A carrier's drive wheel hangs on a swinging arm of 8 mm steel plate, and this part gives that arm its bearing on a fixed 25 mm shaft. Two flanged composite bushes run on the shaft, 28 mm outside and 16.5 mm long, including a 35 × 1.5 mm flange. The bearing stands about 1.8 kN, and because the wheel runs outboard of the plate it also takes 42 N m that tries to tip the plate on the shaft. The arm swings only ±3°. Measured from the plate's mid-plane, the tyre begins 11 mm outboard, and there its tread passes 35 mm from the shaft's axis. Dusty floors, no regular greasing; 120 a year.

An 8 mm plate is too thin to resist tipping on a shaft, so the bearing needs length. A turned S235 sleeve, 40 mm long and 40 mm in diameter, goes through the plate and is welded to it.

The bushes enter from both ends, 15 mm each, and the middles of their running lengths are 26.5 mm apart. The 42 N m then puts 1.6 kN on each; with half of the 1.8 kN that is 2.5 kN on 25 × 16.5 mm, or 6 MPa, which is light for a composite bush.

The bore is 28 mm, which leaves a 6 mm wall. At a radius of 20 mm the sleeve stays 15 mm clear of the tread.

Welding would pull a finished bore out of round and out of square. The sleeve is therefore turned with 0.5 mm of stock on the bore's radius, and bored to size in the welded arm. Chamfers of 1.7 mm at both ends, measured on the finished bore, lead the bushes in and make room for their flanges. Such a bush has a radius of about 1 mm where its flange begins, which would ride on the edge of a 0.6 mm chamfer and hold the flange off the sleeve's end by up to 0.4 mm. With 1.7 mm the flange seats on a ring from 31.4 to 35 mm in diameter.

The part in OpenSCAD (millimetres):

```openscad
// Rocker boss.

$fn = 96;

BOSS_D = 40;
BOSS_L = 40;
BOSS_CHAMFER = 0.6;
BUSH_D = 28;
BUSH_CHAMFER = 1.7;  // on the finished bore; it clears the radius under a bush's flange

module rocker_boss_profile() {
    inner = BUSH_D / 2;
    outer = BOSS_D / 2;
    end = BOSS_L / 2;
    polygon([
        [inner + BUSH_CHAMFER, -end],
        [outer - BOSS_CHAMFER, -end],
        [outer, -end + BOSS_CHAMFER],
        [outer, end - BOSS_CHAMFER],
        [outer - BOSS_CHAMFER, end],
        [inner + BUSH_CHAMFER, end],
        [inner, end - BUSH_CHAMFER],
        [inner, -end + BUSH_CHAMFER]
    ]);
}

module rocker_boss() {
    rotate_extrude() rocker_boss_profile();
}

rocker_boss();
```
